- Connects a cornet valve's piston to its finger stem, and houses the return spring between them.
- Heights are measured from the piston's top face, valve at rest.
- Piston: has a socket 11 mm in diameter and 4 mm deep.
- Stem: male thread M9 x 0.75. Its shoulder seats at 47 mm and its threaded end reaches 11.5 mm below that.
- Spring: 6.5 mm outside, standing on the guide and reaching up to 42 mm.
- Guide: a fixed bar right across the axis, 3.9 mm wide, from 9 to 11.5 mm. It must stop the piston turning by more than about 1° against it.
- Motion: piston, stem and this part move down 15 mm together; the guide stays.
- Room: 16 mm diameter inside the top cap.
- Spring force up to 4.1 N. Oil and breath moisture.
- Three per instrument, 9,000 a year.

The guide has to cross this part while the part travels 15 mm, so it becomes a tube with two opposite slots. I turn it from C360 brass, mill the slots and tumble off the burrs.

Travel plus guide thickness needs 15 + 2.5 = 17.5 mm of slot. I make it 23 mm, from 7 to 30 mm above the piston. That leaves 2 mm clear at rest and 3.5 mm when pressed, so the slot ends never act as stops. The 4.1 mm width gives 0.2 mm total play over an 11 mm barrel, about 1° of twist each way.

The 8.2 mm bore clears the 6.5 mm spring. The top is tapped M9 x 0.75 for 13 mm, deeper than the stem's 11.5 mm, and 4 mm of unslotted tube remains below the thread bore. The foot is reduced to 10.94 mm, leaving 0.06 mm for solder in the piston's socket.

The part in OpenSCAD (millimetres):

```openscad
// Spring barrel, upright along z. The piston's top face, the brief's zero, is at z = 46 here.

$fn = 96;

SOLDER_GAP = 0.06;
BARREL_TAP = 13;
STEM_THREAD = 9;
COLLAR_Z = 93;
PISTON_TOP = 46;
BARREL = 11;
BARREL_BORE = 8.2;
BARREL_FOOT = 42;
SLOT = [53, 76];
KEYWAYS = [4.1, 3.1];

r = BARREL / 2;
spigot = (BARREL - SOLDER_GAP) / 2;

module barrel() {
    rotate_extrude()
        polygon([
            [BARREL_BORE / 2, BARREL_FOOT],
            [spigot, BARREL_FOOT],
            [spigot, PISTON_TOP + 1],
            [r, PISTON_TOP + 1.5],
            [r, COLLAR_Z],
            [BARREL_BORE / 2, COLLAR_Z],
        ]);
}

module tap() {
    translate([0, 0, COLLAR_Z - BARREL_TAP])
        cylinder(d = STEM_THREAD, h = 30);
}

module keyway() {
    translate([0, 0, (SLOT[0] + SLOT[1]) / 2])
        rotate([90, 0, 0])
            linear_extrude(height = 2 * BARREL, center = true)
                offset(r = 1.5)
                    offset(delta = -1.5)
                        square([KEYWAYS[0], SLOT[1] - SLOT[0]], center = true);
}

difference() {
    barrel();
    tap();
    keyway();
}
```
